- The stop key on the back of a prosthetic hand. The user hits it with the other hand to cut all drives, without looking.
- Datum: centre of an oval tray in the back cover, at its rim; y toward the fingers, z outward, in mm.
- The tray's opening is 50.6 x 18.6 with round ends. At the finger end, beyond y = 15, it has a flat seat at z = -0.6, where the key is held. The rest slopes down by 2° and stops the key.
- A sealed 4 N button lies at y = -18.9 under a rubber disc, whose top is at z = -4.0. The well above the disc is 6 across.
- The button needs up to 1.2 of travel, tolerances included.
- Knocks, sweat and splashes.
- 150 a year.

Without a hinge there is no joint to jam, so the key is a leaf that bends. Fine dirt can still enter by the gap round it and take up travel under the leaf, so the tray is blown out and the key tried at each service. PA12 stands the repeated bending, and powder printing makes leaf and stem in one piece.

The panel is 50 x 18 mm, which leaves 0.3 mm all round. It is bonded on its last 10 mm at the finger end. From there the stem is 33.9 mm away, so the tray's 2° give 1.2 mm of travel. A hard knock then lays the key on the tray's floor and spares the button.

The thickness is 0.6 mm at the edge and 1.6 mm in the middle. Even if it were 1.6 mm all over, 1.2 mm of bending would take 3 x 1,700 x 6.1 x 1.2 / 33.9³, about 1 N, so the button sets most of the force. The dome stands 1 mm above the rim and can be felt.

Only the wrist end works the button. Pressed at its middle, the key meets the tray's floor there. Once the 0.35 mm of air over the button is used up, the 18.9 mm of leaf from there to the stem can push with no more than 3 x 1,700 x 4.5 x (1.2 - 0.35) / 18.9³, about 2.9 N, and the button needs 4 N. A user who presses there without looking does not stop the hand. So the dome has a raised spot over the stem, 8 mm across and 1.5 mm high, which a flat hand strikes first and a finger can find; the user must be shown to press there. At 1 mm high, the spot would let a flat hand come to lie on the key's fixed end 0.2 mm short of the 1.2 mm of travel; at 1.5 mm it has 0.3 mm to spare. Its edge is bevelled for palm and sleeve. A chance knock on the spot can stop the hand too, which is the lesser harm.

A 3 mm stem reaches down to the rubber disc at z = -4.0, with 1.5 mm of room all round in its well.

The part in OpenSCAD (millimetres):

```openscad
// Oval panel. A domed nylon key, glued at its finger end. Pressed on its raised spot near the wrist with 4 N or more, it bends, and its stem works the button through the seal.

$fn = 96;

PANEL_AT = [-1, -19.7, 72.5];
PANEL_LEAN = 1.6;
PANEL_L = 50;
PANEL_W = 18;
PANEL_T = 1.6;
PANEL_SINK = 0.6;
STEM_D = 3;
STEM_GAP = 0.35;
SPOT_D = 8;
SPOT_H = 1.5;  // above the dome: more than the key's travel, so that a flat hand can push it all the way
SPOT_CHAMFER = 0.5;
SEAL_T = 1;
CHASSIS_Y = [1, 7];
BOARD_AT = [-0.5, 62];
BOARD_T = 1;
STANDOFF_L = 13;
BUTTON_AT = [-0.5, -8.5];
BUTTON_H = 1.9;

// The stem's tip over the button, from the panel's origin, then in the leaning panel's frame
TIP = [
    BOARD_AT[0] + BUTTON_AT[0],
    CHASSIS_Y[0] - STANDOFF_L - BOARD_T - BUTTON_H - STEM_GAP,
    BOARD_AT[1] + BUTTON_AT[1]
] - PANEL_AT;
SEAL = [
    TIP[0],
    TIP[1] * sin(PANEL_LEAN) + TIP[2] * cos(PANEL_LEAN),
    TIP[2] * sin(PANEL_LEAN) - TIP[1] * cos(PANEL_LEAN)
];

straight = PANEL_L - PANEL_W;

// Half section: a quarter ellipse on a flat rim
module half() {
    polygon(concat(
        [[0, -PANEL_SINK], [PANEL_W / 2, -PANEL_SINK]],
        [for (i = [0 : $fn / 4])
            let (a = i * 360 / $fn)
            [PANEL_W / 2 * cos(a), (PANEL_T - PANEL_SINK) * sin(a)]]
    ));
}

module dome() {
    hull()
        for (y = [-straight / 2, straight / 2])
            translate([0, y, 0])
                rotate_extrude()
                    half();
}

module stem() {
    translate([SEAL[0], SEAL[1], SEAL[2] + SEAL_T])
        cylinder(d = STEM_D, h = -SEAL[2] - SEAL_T);
}

// raised spot over the stem
module spot() {
    top = PANEL_T - PANEL_SINK + SPOT_H;
    translate([0, SEAL[1], 0])
        hull() {
            cylinder(d = SPOT_D, h = top - SPOT_CHAMFER);
            cylinder(d = SPOT_D - 2 * SPOT_CHAMFER, h = top);
        }
}

union() {
    dome();
    stem();
    spot();
}
```
